Some piece must carry the pull of a nut to the collar of a spigot's inlet tube, and keep the nut from falling off. The collar is moulded on, so nothing closed can pass it. Distances start at the nut's shoulder.

- Tube: 15.6 mm diameter. The collar, 22.9 mm across, faces the shoulder 3 mm away, and 3.15 mm of tube is free there.
- Nut: 23.2 mm bore up to the shoulder, then a cavity of 26.2 mm. It comes on over the collar, front end first, once, at the factory.
- Pull: 350 N when the nut is tightened to 2 N m; the nut slides round while the tube stands still.
- Steam at 121 °C, detergent and water.
- 20,000 a year.

A closed ring can't pass the collar, so this one is a horseshoe. Its gap is 15.9 mm, 0.3 mm more than the tube, and it slips on sideways without being forced open.

Outside it is 26.2 mm, which puts 1.5 mm of its width behind the nut's shoulder. The 19.2 mm bore puts 1.85 mm on the collar. With the gap taken off, each face bears on about 90 mm², so 350 N gives 3.9 MPa. Polypropylene takes that and slides well enough against the nut.

To let the nut over, the ring must close by 3 mm. Its bore then shrinks to about 16.2 mm, still clear of the tube. A ramp on the collar side, from full diameter down to 23.2 mm, lets the nut's mouth close it. The other face stays flat and full for the shoulder.

It is injection moulded, parted at the foot of the ramp and gated opposite the gap.

CAD program (CadQuery, mm):

```python
"""Split ring."""

import cadquery as cq

PLAY = 0.3  # between mouldings that turn in each other
INLET_D, COLLAR_D = 15.6, 22.9
NUT_BORE = COLLAR_D + PLAY
SPLIT_D, SPLIT_BORE, SPLIT_T, SPLIT_GAP = 26.2, 19.2, 3, INLET_D + PLAY  # a split ring lies between the nut's shoulder and the inlet's collar

ramp = (SPLIT_D / 2, SPLIT_T / 3), (NUT_BORE / 2, SPLIT_T)
ring = (
    cq.Workplane("XZ")
    .polyline([(SPLIT_BORE / 2, 0), (SPLIT_D / 2, 0), *ramp, (SPLIT_BORE / 2, SPLIT_T)])
    .close()
    .revolve(360, (0, 0, 0), (0, 1, 0))
    .cut(cq.Workplane("XY").box(SPLIT_GAP, SPLIT_D, SPLIT_T, centered=(True, False, False)))
)

result = ring
```
